Front half of a robot's head. It carries the camera and tilts with it, ±25° at 60°/s.

Datum: tilt axis (y) and the head's middle; x forward, z up.

- Camera: 90 × 25 × 25 mm, its corners rounded to 10 as seen from the front, 72 g, its back at x = 35, with M3 threads at y = ±22.5. Its USB plug, for which a way of 14 × 9 mm is kept, enters from behind at y = −38.
- Tilt servo: horn face at y = 26, four M3 threads on a 14 mm circle; the two at x = ±7 are used.
- Opposite pivot: a 4 mm shoulder screw from a lug face at y = −27, 6 mm under its head.
- Rear half: meets this one at x = 12. It is a drum of 62 mm radius about the tilt axis, 214 mm wide, with ends rounded to 46 and a 2.5 mm wall. Its screws, 3.5 mm tapping, arrive at y = ±72, z = −24 and enter 9 mm.
- A fixed stem, 28 mm across, comes up from below.
- Indoors; 40 a year.

Shell, camera frame and hinge arms have to keep their places to each other, so I print them as one piece in PA12, smoothed and painted. A mould would need slides for the holes in the arms, too much for 40 a year.

The shell continues the rear half's drum with the same 2.5 mm wall. Because the drum is round about the tilt axis, its gap to the neck doesn't change as it tilts.

The camera sits in a frame with 2.6 mm walls and 0.4 mm of play, screwed from behind through a 3 mm back wall. A 14 × 9 window lets its plug through.

Two arms, 3 mm thick and 24 high, run back to the tilt axis. One lies on the servo's horn; the other turns on the shoulder screw in a 4.2 mm hole. The stem's slot reaches 42 mm forward and is 31 wide, which leaves about 4.5° beyond full tilt. Two 9 mm bosses take the tapping screws in 2.8 mm holes.

The part in build123d (millimetres):

```python
"""Head front."""

import math
from types import SimpleNamespace as Sizes
from build123d import *

CLEAR = {2: 2.4, 2.5: 2.9, 3: 3.4, 4: 4.5, 5: 5.5, 6: 6.6, 8: 9}  # ISO 273 medium


def polar(r, angle, z=0):
    return Vector(r * math.cos(math.radians(angle)), r * math.sin(math.radians(angle)), z)


def around(count, start=0):
    return [start + k * 360 / count for k in range(count)]


def facing(origin, way):
    """A place whose +z points that way."""
    return Plane(origin, z_dir=way).location


def outline(*corners, plane=Plane.XZ):
    """A closed sketch through corners (u, v); (u, v, "c", size) is chamfered, (u, v, "r", size) rounded."""
    points = []
    for k, corner in enumerate(corners):
        if corner[2:3] == ("c",):
            here = Vector(corner[:2])
            points += [here + (Vector(other[:2]) - here).normalized() * corner[3] for other in (corners[k - 1], corners[(k + 1) % len(corners)])]
        else:
            points.append(Vector(corner[:2]))
    with BuildSketch(plane, mode=Mode.PRIVATE) as sketch:
        with BuildLine():
            Polyline(*points, close=True)
        make_face()
        for corner in corners:
            if corner[2:3] == ("r",):
                fillet(sketch.vertices().sort_by_distance((*corner[:2], 0))[0], corner[3])
    return sketch.sketch


def hole(place, d, depth, sink=0, ream=False, blind=False):
    """A drilled hole that goes in along the place's -z; sink is the diameter of its countersink."""
    return Sizes(place=place, d=d, depth=depth, sink=sink, ream=ream, tap=False, blind=blind)


def drill(holes):
    """Cuts the holes into the part that is being built. A blind thread's core hole runs three pitches further."""
    cutters = []
    for h in holes:
        corners = [(0, 0.5), (h.sink / 2, 0.5), (h.sink / 2, 0), (h.d / 2, (h.d - h.sink) / 2)] if h.sink else [(0, 0.5), (h.d / 2, 0.5)]
        corners.append((h.d / 2, -h.depth))
        if h.blind:
            core, floor = ((h.d - h.pitch) / 2, -h.depth - 3 * h.pitch) if h.tap else (h.d / 2, -h.depth)
            corners += [(core, -h.depth), (core, floor)] * h.tap + [(0, floor - 0.6 * core)]
        else:
            corners.append((0, -h.depth))
        cutters.append(h.place * Solid.revolve(outline(*corners).face(), 360, Axis.Z))
    add(cutters, mode=Mode.SUBTRACT)


def on_circle(d, angles, z):
    return [Pos(polar(d / 2, angle, z)) for angle in angles]


FLIP = Rot(180, 0, 0)


def turned(*corners, at=Location()):
    return at * Solid.revolve(outline(*corners).face(), 360, Axis.Z)


def across(y, z, x=0):
    """A place on an axis along x."""
    return Plane((x, y, z), x_dir=(0, 1, 0), z_dir=(1, 0, 0)).location


HEAD_R = 62
HEAD_W = 214
HEAD_END = 46
HEAD_T = 2.5
SPLIT_X = 12
HEAD_SCREWS = [(-72, -24), (72, -24)]  # y, z
HORN_Z = 17
HORN_CIRCLE = 14
TILT_Y = 9
IDLER_Y = -27
CAMERA, CAMERA_X, CAMERA_HOLES = (25, 90, 25), 35, 45
USB_WAY, USB_Y = (14, 9), -38  # the window behind the camera, for its moulded plug
TILT_SERVO = Plane((0, TILT_Y, 0), x_dir=(1, 0, 0), z_dir=(0, 1, 0)).location


def head_solid(inset=0):
    r, w = HEAD_R - inset, HEAD_W / 2 - inset
    return turned((0, -w), (r, -w, "r", HEAD_END - inset), (r, w, "r", HEAD_END - inset), (0, w), at=Rot(90, 0, 0) * Rot(0, 0, -90))


def add_head_half(side):
    add(head_solid())
    add(head_solid(HEAD_T), mode=Mode.SUBTRACT)
    with Locations((SPLIT_X, 0, 0)):
        Box(100, 300, 200, align=(Align.MIN if side > 0 else Align.MAX, Align.CENTER, Align.CENTER), mode=Mode.INTERSECT)
    slot = outline(*[(x * 42, y * 15.5, "r", 8) for x, y in ((-1, -1), (1, -1), (1, 1), (-1, 1))], plane=Plane.XY.offset(-HEAD_R - 1))  # the stem swings in it
    extrude(slot, amount=26, dir=(0, 0, 1), mode=Mode.SUBTRACT)


HORN_Y, ARM_T = TILT_Y + HORN_Z, 3

back = CAMERA_X - 3
with BuildPart() as shell:
    add_head_half(1)
    inner = [Solid.make_box(40, CAMERA[1] + 6, CAMERA[2] + 6, Plane((back, -CAMERA[1] / 2 - 3, -CAMERA[2] / 2 - 3)))]
    inner += [across(y, z, SPLIT_X) * Solid.make_cylinder(4.5, 50) for y, z in HEAD_SCREWS]
    add([piece & head_solid(1) for piece in inner])
    for y in (HORN_Y, IDLER_Y - 1 - ARM_T):
        extrude(Pos(0, y, 0) * outline((back + 1, -12), (back + 1, 12), (-12, 12, "r", 11), (-12, -12, "r", 11)), amount=ARM_T, dir=(0, 1, 0))
    with BuildSketch(Plane.YZ.offset(CAMERA_X)):
        RectangleRounded(CAMERA[1] + 0.8, CAMERA[2] + 0.8, 10)
    extrude(amount=40, mode=Mode.SUBTRACT)
    with BuildSketch(Plane.YZ.offset(CAMERA_X)):
        with Locations((USB_Y, 0)):
            RectangleRounded(*USB_WAY, 2)
    extrude(amount=back - CAMERA_X, mode=Mode.SUBTRACT)
    drill([hole(across(y, z, SPLIT_X) * FLIP, 2.8, 13) for y, z in HEAD_SCREWS] + [hole(across(y, 0, CAMERA_X), CLEAR[3], 3) for y in (-CAMERA_HOLES / 2, CAMERA_HOLES / 2)]
          + [hole(facing((0, IDLER_Y - 1 - ARM_T, 0), (0, -1, 0)), 4.2, ARM_T)]
          + [hole(TILT_SERVO * p, CLEAR[3], ARM_T) for p in on_circle(HORN_CIRCLE, around(2), HORN_Z + ARM_T)])

result = shell.part
```
